A multicopter's landing leg hangs on a horizontal tube that enters the hub between two plates, 44 mm apart. Two of these parts grip each tube, 39 mm from each other. The tube is an octagon 25 mm wide and 36 mm high with 7 mm facets, corners rounded to 3 mm and a 1.5 mm wall, and its axis is midway between the plates.

Measured across from that axis, the lower plate has M3 clearance holes at -16.5, 0 and +16.5 mm. The upper plate has only one, at -16.5. Under each grip the tube has a 3.2 mm hole in its lower wall.

The upper plate must come off while the aircraft stands on its legs, without loosening them. A hard landing presses a part against a plate with up to 1.1 kN. There is room for 50 mm across and 12 mm along the tube. Yearly need: 1,200.

Since the legs must hold with the upper plate removed, everything that grips or locates works from below. The part is a frame round the tube, 40 by 44 mm and 10 mm thick, with one side slit. A long screw at +16.5 mm comes up through the lower plate, passes the 1 mm slit and is tapped above it. A second screw, on the axis, passes through the frame and stands in the tube's hole, so the tube can't slide out. A third, at -16.5, fixes the solid side.

The jaw sinks a little as it grips. The upper plate's screw is therefore on the solid side too.

The bore has 0.05 mm of play a side, so little closing is needed. The slit is 8 mm above the axis, which leaves 13.5 mm of jaw for the thread.

It is milled from 7075-T6 flat bar, because the jaw must flex and spring back, and anodised.

The part in CadQuery (millimetres):

```python
"""Carrier clamp. A slit frame between the hub plates. It is held and pinched from below, so the top plate comes off without freeing the legs.

The top plate is screwed to its unslit side only, for the jaw sinks away from that plate as it grips. A pin screw keeps the tube from sliding out.

The origin is on the tube's axis, in the middle of the frame's thickness. The tube runs along z, x is across and y is up."""

import math
import cadquery as cq

M3, M3_CLEAR = 3, 3.2
THREAD_DEPTH = 7  # blind M3 threads
CLAMP_PLAY = 0.05  # a side, in slit clamps
SLIT = 1
LEAD_IN = 0.4
EDGE = 1  # broken outside corners
TUBE_W, TUBE_H, TUBE_FACET, TUBE_R = 25, 36, 7, 3
HUB_GAP = 44
CLAMP_W = 40
CLAMP_T = 10
CLAMP_SCREW_Y = 16.5
CLAMP_SLIT_Z = 8


def mirrored(half):
    """An outline from its right half."""
    return [*half, *((-x, y) for x, y in reversed(half))]


def octagon_corners(w, h, facet):
    return mirrored([(w / 2 - facet, -h / 2), (w / 2, facet - h / 2), (w / 2, h / 2 - facet), (w / 2 - facet, h / 2)])


def grown_corners(w, h, facet, grow):
    return octagon_corners(w + 2 * grow, h + 2 * grow, facet + grow * (2 - math.sqrt(2)))


def tube_corners(grow=0.0):
    return grown_corners(TUBE_W, TUBE_H, TUBE_FACET, grow)


tube = (
    cq.Workplane("XY")
    .polyline(tube_corners(CLAMP_PLAY))
    .close()
    .extrude(CLAMP_T / 2, both=True)
    .edges("|Z")
    .fillet(TUBE_R)
)
slit = cq.Workplane("XY").box(CLAMP_W / 2, SLIT, CLAMP_T).translate((CLAMP_W / 4, CLAMP_SLIT_Z, 0))

inside = (CLAMP_W / 2 - EDGE, HUB_GAP / 2 - EDGE, CLAMP_T)
clamp = (
    cq.Workplane("XY")
    .polyline(octagon_corners(CLAMP_W, HUB_GAP, EDGE))
    .close()
    .extrude(CLAMP_T / 2, both=True)
    .cut(tube)
    .faces("|Z")
    .edges(cq.selectors.BoxSelector(tuple(-c for c in inside), inside))
    .chamfer(LEAD_IN)
    .cut(slit)
)

bottom = cq.Workplane("XZ", origin=(0, -HUB_GAP / 2, 0))
top = cq.Workplane("ZX", origin=(0, HUB_GAP / 2, 0))

# pinch screw
clamp = clamp.copyWorkplane(bottom).pushPoints([(CLAMP_SCREW_Y, 0)]).hole(M3, HUB_GAP)
clamp = clamp.copyWorkplane(bottom).pushPoints([(CLAMP_SCREW_Y, 0)]).hole(M3_CLEAR, HUB_GAP / 2 + CLAMP_SLIT_Z)

# plate screws and pin screw
clamp = clamp.copyWorkplane(bottom).pushPoints([(-CLAMP_SCREW_Y, 0), (0, 0)]).hole(M3, THREAD_DEPTH)
clamp = clamp.copyWorkplane(top).pushPoints([(0, -CLAMP_SCREW_Y)]).hole(M3, THREAD_DEPTH)

result = clamp
```
